When a carrier lifts a shelf, four of these parts find the holes in the shelf's underside and stop it sliding. Each hole is 26 mm wide and 15 mm deep, and the carrier may stand 10 mm off. The part stands upright on a 4 mm steel plate, which has a 10.5 mm hole, over a 12 mm aluminium disc with a 10 mm reamed hole on the same axis. In the worst stop on a ramp one of them may take the whole side load, 930 N, close above the plate. It must not stand more than 14 mm above the plate; 1,200 are needed a year.

To catch a 26 mm hole from 10 mm off, the tip may be at most 6 mm wide. I make it 4 mm, which catches 11 mm.

From there a cone widens to 20 mm over 9 mm of height, and the last 3 mm above the plate are cylindrical, so that a seated shelf pushes on a straight flank and isn't wedged upward. The pin stands 12 mm high and leaves 3 mm at the bottom of the hole.

The shank is 10.03 mm, a press fit in the reamed hole, and 14 mm long: 4 through the plate and 10 in the disc. The 20 mm shoulder sits on the plate and sets the height.

With 930 N at the top of the cylinder, 7 mm above the disc, the shank sees 66 MPa. 42CrMo4 takes that easily and resists wear from the holes' edges. It is turned from bar.

CAD program (CadQuery, mm):

```python
"""Cone pin."""

import cadquery as cq

CONE_D = 20
CONE_H = 12
CONE_SHANK = 10

shank_r = (CONE_SHANK + 0.03) / 2

result = (
    cq.Workplane("XZ")
    .polyline([
        (0, -14),
        (shank_r - 0.8, -14),
        (shank_r, -14 + 0.8),
        (shank_r, 0),
        (CONE_D / 2, 0),
        (CONE_D / 2, 3),
        (4 / 2, CONE_H),
        (0, CONE_H),
    ])
    .close()
    .revolve(360, (0, 0, 0), (0, 1, 0))
)
```
